- Magnetic core for the fixed half of a vacuum pump's motor: two poles, three phases, 300 Hz, 1.6 N m at 18,000 rpm. It carries a winding of enamelled copper wire, closed in by slot wedges.
- Motor sleeve, aluminium and water-cooled: bore Ø110. The core's upper end stops against a ledge of Ø108 inside diameter; a snap ring holds its lower end, 60 mm below.
- Rotor: Ø55.2, 60 mm long, on the same axis.
- The winding's heat leaves through the sleeve. The drive trips when the sleeve's surroundings reach 75 °C, and the core must still be tight then.
- Oil from the bearings above runs down the sleeve's wall and must get past the core, not through the air gap.
- 500 motors a year.

At 300 Hz a solid core would overheat, so it is a stack of stamped sheets, bonded together. I take 0.35 mm sheet: eddy loss goes with thickness squared, and 0.5 mm would double it.

The bore is Ø56, which leaves a 0.4 mm air gap. Rated torque needs a pull of only 1.6 / (2π × 0.0276² × 0.06) = 5.6 kPa on the rotor's surface.

There are 24 slots, four for each pole and phase. They widen from 4 to 7.6 mm, so the teeth between them stay nearly even, at 3.7 to 4 mm. A two-pole field sends half its flux round behind the slots, so 11 mm of steel is left there. The slot mouths are 2 mm wide, and the tooth tips hold the wedges in.

The outside is ground to Ø110.1 and shrunk in. From 20 to 75 °C the sleeve outgrows it by 110 × 55 × 11×10⁻⁶ = 0.07 mm, less than the 0.1 mm fit.

Eight notches of 2 mm radius in the rim, each behind a tooth, reach past the 1 mm ledge and let the oil down.

CAD program (FreeCAD, mm):

```python
"""Motor stator core."""

import FreeCAD as App
import Part
from FreeCAD import Vector

CORE_H = 60
STATOR_R = 55
STATOR_BORE_R = 28
SLOTS = 24
SLOT_R = (29.5, 44)
SLOT_W = (4, 7.6)
SLOT_MOUTH = 2
STATOR_FIT = 0.1
OIL_NOTCHES = 8
OIL_NOTCH_R = 2


def outline(points):
    """A closed face through (x, y)."""
    corners = [Vector(x, y, 0) for x, y in points]
    return Part.Face(Part.makePolygon(corners + corners[:1]))


def slot_corners():
    """A stator slot about the middle of its narrow end."""
    deep, (narrow, wide) = SLOT_R[1] - SLOT_R[0], SLOT_W
    return [(0, -narrow / 2), (deep, -wide / 2), (deep, wide / 2), (0, narrow / 2)]


def polar(shape, radius, count, start=0):
    """Copies of a shape moved out to radius and spread evenly about Z."""
    moved = shape.translated(Vector(radius, 0, 0))
    return [moved.rotated(Vector(0, 0, 0), Vector(0, 0, 1), start + i * 360 / count) for i in range(count)]


stock = 0

core = Part.makeCylinder(STATOR_R + STATOR_FIT / 2 + stock, CORE_H)
core.rotate(Vector(0, 0, 0), Vector(0, 0, 1), 180 / SLOTS)  # the seam falls in an oil notch
core = core.cut(Part.makeCylinder(STATOR_BORE_R, CORE_H))

slot = outline(slot_corners()).extrude(Vector(0, 0, CORE_H))
core = core.cut(polar(slot, SLOT_R[0], SLOTS))

mouth = Part.makeBox(3, SLOT_MOUTH, CORE_H, Vector(-1.5, -SLOT_MOUTH / 2, 0))
core = core.cut(polar(mouth, STATOR_BORE_R + 0.5, SLOTS))

notch = Part.makeCylinder(OIL_NOTCH_R, CORE_H)
core = core.cut(polar(notch, STATOR_R, OIL_NOTCHES, 180 / SLOTS))  # oil drains behind the teeth

result = core
Part.show(result)
```
